This part carries a robot's head and turns it. Six leads of 2 to 3 mm run up along its axis and through a 19 mm hole in the yoke above.

Heights are from the plate that the bearing housing stands on. Two 6805 bearings (25 × 37 × 7) sit at 0 to 7 and 63 to 70 mm, with a spacer between their inner rings. The housing's lip, 34.5 mm inside, ends at 72. A fixed collar with a 32 mm hole and screw heads reaches 76.7. The yoke sits at 82 on four M3 screws on a 34 mm circle.

A gear 13.5 mm long, with a 3 × 3 × 10 key centred at -6.5, reaches up through the plate's 34.5 mm hole to the lower inner ring at 0. Under it comes a self-locking nut M25 × 1.5, 7 mm high. The spindle goes in from above by hand.

Loads: 2.7 N m of torque and a 50 N push, 122 mm above the upper bearing's middle. 30 a year.

Bearings, gear and nut all have a 25 mm bore or thread, so the shaft keeps one diameter from its lower end to the upper bearing. There a 28 mm shoulder touches only the inner ring. The nut pulls gear, rings and spacer against it. The shaft is 0.01 mm under size and slides in by hand.

Above the shoulder is a 44 mm flange, 5 mm thick, from 77 to 82 mm. It clears the collar's screw heads and has the four M3 threads.

An 18 mm bore runs right through for the leads. It leaves 3.5 mm of wall, and 1.7 mm under the 1.8 mm deep keyseat. The push gives 6.1 N m at the upper bearing, only 5.5 MPa in this tube. The key presses its seat with 2.7 / 0.0125 = 216 N.

It is turned and threaded from 7075-T6 bar, 102.5 mm long, then the keyseat is milled. The hard alloy suits the thin wall and the fine thread.

The part in CadQuery (millimetres):

```python
"""Neck spindle."""

import cadquery as cq

SMALL_KEY = (3, 3, 10)  # DIN 6885 A
KEYSEAT = 1.8

shaft_d = 25
length, gap = 72, 5
flange, flange_pcd, flange_screws, flange_screw = 44, 34, 4, 3
bore, tail, key_z = 18, 20.5, -6.5
LIP = 2
FLANGE_T = 5

reach = length + gap + FLANGE_T
collar_d = shaft_d + 3  # Shoulder of spindle and wheel, which touch the inner rings only.

# The seat is g6 and slides in by hand; the nut on its end clamps gear, inner rings and inner spacer against the spindle's shoulder.
seat_r = (shaft_d - 0.01) / 2
shoulder_z = length - LIP
flange_z = reach - FLANGE_T

outer = [
    (seat_r - 0.5, -tail),
    (seat_r, -tail + 0.5),
    (seat_r, shoulder_z),
    (collar_d / 2 - 0.3, shoulder_z),
    (collar_d / 2, shoulder_z + 0.3),
    (collar_d / 2, flange_z),
    (flange / 2 - 0.5, flange_z),
    (flange / 2, flange_z + 0.5),
    (flange / 2, reach - 0.5),
    (flange / 2 - 0.5, reach),
]
inner = [
    (bore / 2 + 0.5, -tail),
    (bore / 2, -tail + 0.5),
    (bore / 2, reach - 0.5),
    (bore / 2 + 0.5, reach),
]

spindle = (
    cq.Workplane("XZ")
    .polyline(outer + inner[::-1])
    .close()
    .revolve(360, (0, 0, 0), (0, 1, 0))
)

# The floor of a keyseat on the +x side of a shaft.
key_seat = cq.Plane(origin=(shaft_d / 2 - KEYSEAT, 0, key_z), xDir=(0, 0, 1), normal=(1, 0, 0))
key = cq.Workplane(key_seat).slot2D(SMALL_KEY[2], SMALL_KEY[0]).extrude(SMALL_KEY[1])
spindle = spindle.cut(key)

flange_holes = (
    cq.Workplane("XY", origin=(0, 0, reach))
    .polarArray(flange_pcd / 2, 180 / flange_screws, 360, flange_screws)
    .circle(flange_screw / 2)
    .extrude(-FLANGE_T)
)
spindle = spindle.cut(flange_holes)

result = spindle
```
